Two pump shafts leave a pool cleaner's dry box through this cover, which must stay tight at 0.25 bar and keep both impellers centred. With x and y from the box's centre and z from its rim, the rim is 130 × 100 mm outside, with 14 mm corners and a 3 mm wall; a 3 mm sealing cord runs 1.4 mm outside it, and fourteen screw bosses stand 7.6 mm outside it, at x −34, 0 and 34 on the long sides, y ±17 on the short sides and one at each corner; below, a plate at z −2.7 fixed at ±(22, 28) and ±(46, −5) holds motors with 13 mm bosses and 4 mm shafts at (25, −24) and (−25, 24). Above, each shaft needs a 10 × 4 mm lip seal, the dome's 6.6 mm bosses come down at (±76, ±36), z 3, and a 3 mm lamp lead passes at (−4, −30), where the plate has a 10 mm hole. Yearly need: 40,000.

The load is 0.025 × 130 × 100 = 325 N of water pressing inward, and the lid also sets the position of both shafts. ABS, moulded in one piece, puts the motor seats, seal seats and dome locations in a single part, so few tolerances add up.

The plate is 3 mm thick, stiffened by a grid of 4 mm ribs on the wet side; underneath, the sealing face stays flat. A 3 mm lip inside the rim locates it on the box.

Each motor boss enters a 13.15 mm bore. The lip seal is pressed into a 10 mm seat on the same axis, with a tapered entry. Four ears carry shallow cups that take the dome's bosses with 0.1 mm a side, which centres the impellers in the dome.

A cup 10 mm deep hangs round the lamp lead, to be filled with resin.

The model, in CadQuery:

```python
"""Box lid, wet side up. Here z counts from the ground under the cleaner: the box's rim, the brief's z 0, is at BOX_TOP_Z, 99.5."""

import math
import cadquery as cq

RIB_DRAFT = 0.6
RIB = 1.5
BOSS_D = 6.6
PILOT_D = 2.3
CLEAR_D = 3.3
SIDES = (1, -1)
PUMP = (25, -24)
MOTOR_Z = 94.8
MOTOR_BOSS_D = 13
SHAFT_D = 4
SEAL_D = 10
SEAL_W = 4
SEAL_Z = 101
PLATE_T = 2
PLATE_SCREWS = [(22, 28), (-22, -28), (46, -5), (-46, 5)]
BOX_SIZE = (130, 100, 14)
BOX_TOP_Z = 99.5
BOX_WALL = 3
FLANGE_W = 5.3
LID_T, LID_LIP, LID_RIB_H, EAR_PILOT_H = 3, 3, 4, 2.5
LID_SCREW_OUT, LID_SCREW_XS, LID_SCREW_YS = 7.6, (-34, 0, 34), (-17, 17)  # along the sides, and one at each corner
BOX_EAR, EAR_W = (76, 36), 10
LEAD_AT = (-4, -30)
LEAD_CUP_D = 6
LEAD_CUP_H = 10
LID_TOP_Z = BOX_TOP_Z + LID_T
PUMPS = [(s * PUMP[0], s * PUMP[1]) for s in SIDES]
BOX_EARS = [(s * BOX_EAR[0], t * BOX_EAR[1]) for s in SIDES for t in SIDES]


def polar(r, angle, about=(0, 0)):
    return about[0] + r * math.cos(math.radians(angle)), about[1] + r * math.sin(math.radians(angle))


def oblong(w, h, r, grow=0):
    return cq.Sketch().rect(w + 2 * grow, h + 2 * grow).vertices().fillet(r + grow)


def posts(points, d, z0, z1, draft=RIB_DRAFT):
    """Bosses or core pins, d across at z0, narrowing toward z1 by the draft."""
    return cq.Workplane(origin=(0, 0, z0)).pushPoints(points).circle(d / 2).extrude(z1 - z0, taper=draft)


def ribs(points, w, h):
    """Ribs on top of the lid, w by h at their roots."""
    return cq.Workplane(origin=(0, 0, LID_TOP_Z)).pushPoints(points).rect(w, h).extrude(LID_RIB_H, taper=RIB_DRAFT)


def collars(points, d, t, z0, z1, draft=RIB_DRAFT):
    return posts(points, d + 2 * t, z0, z1, draft).cut(posts(points, d, z0, z1, -draft))


CORNER = (BOX_SIZE[0] / 2 - BOX_SIZE[2], BOX_SIZE[1] / 2 - BOX_SIZE[2])  # the centre of the box's rounded corner
LID_LOBES = ([((x, s * CORNER[1]), s * 90) for s in SIDES for x in LID_SCREW_XS] + [((s * CORNER[0], y), 90 - s * 90) for s in SIDES for y in LID_SCREW_YS]
             + [((s * CORNER[0], t * CORNER[1]), t * (90 - s * 45)) for s in SIDES for t in SIDES])  # from where, and which way, each stands out
LID_SCREWS = [polar(BOX_SIZE[2] + LID_SCREW_OUT, angle, about) for about, angle in LID_LOBES]

w, h, r = BOX_SIZE
plate_z, crest = MOTOR_Z + PLATE_T, LID_TOP_Z + LID_RIB_H
rim = cq.Workplane(origin=(0, 0, BOX_TOP_Z))

# the flange, with a lobe for each screw and an ear for each of the dome's bosses
lid = rim.placeSketch(oblong(w, h, r, FLANGE_W)).extrude(LID_T)
for about, angle in LID_LOBES:
    x, y = polar(r + LID_SCREW_OUT - 2, angle, about)
    lobe = oblong(BOSS_D + 4.4, BOSS_D + 0.4, 1.8).moved(cq.Location((x, y, 0), (0, 0, 1), angle))
    lid = lid.union(rim.placeSketch(lobe).extrude(LID_T))
for x, y in BOX_EARS:
    ear = oblong(2 * EAR_W, EAR_W, EAR_W / 3).moved(cq.Location((x - math.copysign(EAR_W / 2, x), y, 0)))
    lid = lid.union(rim.placeSketch(ear).extrude(LID_T))

lip = (
    rim.placeSketch(oblong(w, h, r, -BOX_WALL - 0.3)).extrude(-LID_LIP, taper=5)
    .cut(rim.placeSketch(oblong(w, h, r, -BOX_WALL - 2.3)).extrude(-LID_LIP, taper=-5))
)
lid = (
    lid.union(lip)
    .union(ribs([(x, 0) for x in (-46, 8, 46)], 1.8, h))
    .union(ribs([(0, y) for y in (-42, -5, 5, 42)], w, 1.8))
)

# a seat for the motor's boss below, and for the shaft seal above
lid = (
    lid.union(posts(PUMPS, MOTOR_BOSS_D + 4, BOX_TOP_Z, plate_z))
    .union(posts(PUMPS, SEAL_D + 5, LID_TOP_Z, SEAL_Z + SEAL_W + 0.6))
    .cut(posts(PUMPS, MOTOR_BOSS_D + 0.15, plate_z, BOX_TOP_Z + 0.1, 0))
    .cut(posts(PUMPS, SHAFT_D + 1, plate_z, crest, 0))
    .cut(posts(PUMPS, SEAL_D, SEAL_Z, crest, 0))
    .cut(posts(PUMPS, SEAL_D + 0.8, SEAL_Z + SEAL_W + 0.6, SEAL_Z + SEAL_W, 35))
)

lid = (
    lid.union(posts(PLATE_SCREWS, BOSS_D - 0.4, BOX_TOP_Z, plate_z))
    .union(posts(PLATE_SCREWS, BOSS_D - 0.4, LID_TOP_Z, crest + 0.7))
    .cut(posts(PLATE_SCREWS, PILOT_D + 0.1, plate_z, crest - 1.2))
)

# cups that take the dome's bosses, and so centre the impellers in their throats
lid = lid.union(collars(BOX_EARS, BOSS_D + 0.2, 1.3, LID_TOP_Z, LID_TOP_Z + EAR_PILOT_H, 5))
lid = lid.union(collars([LEAD_AT], LEAD_CUP_D, RIB, BOX_TOP_Z, BOX_TOP_Z - LEAD_CUP_H, 1))
lid = lid.cut(posts(LID_SCREWS + BOX_EARS + [LEAD_AT], CLEAR_D, LID_TOP_Z, BOX_TOP_Z, 0))

result = lid
```
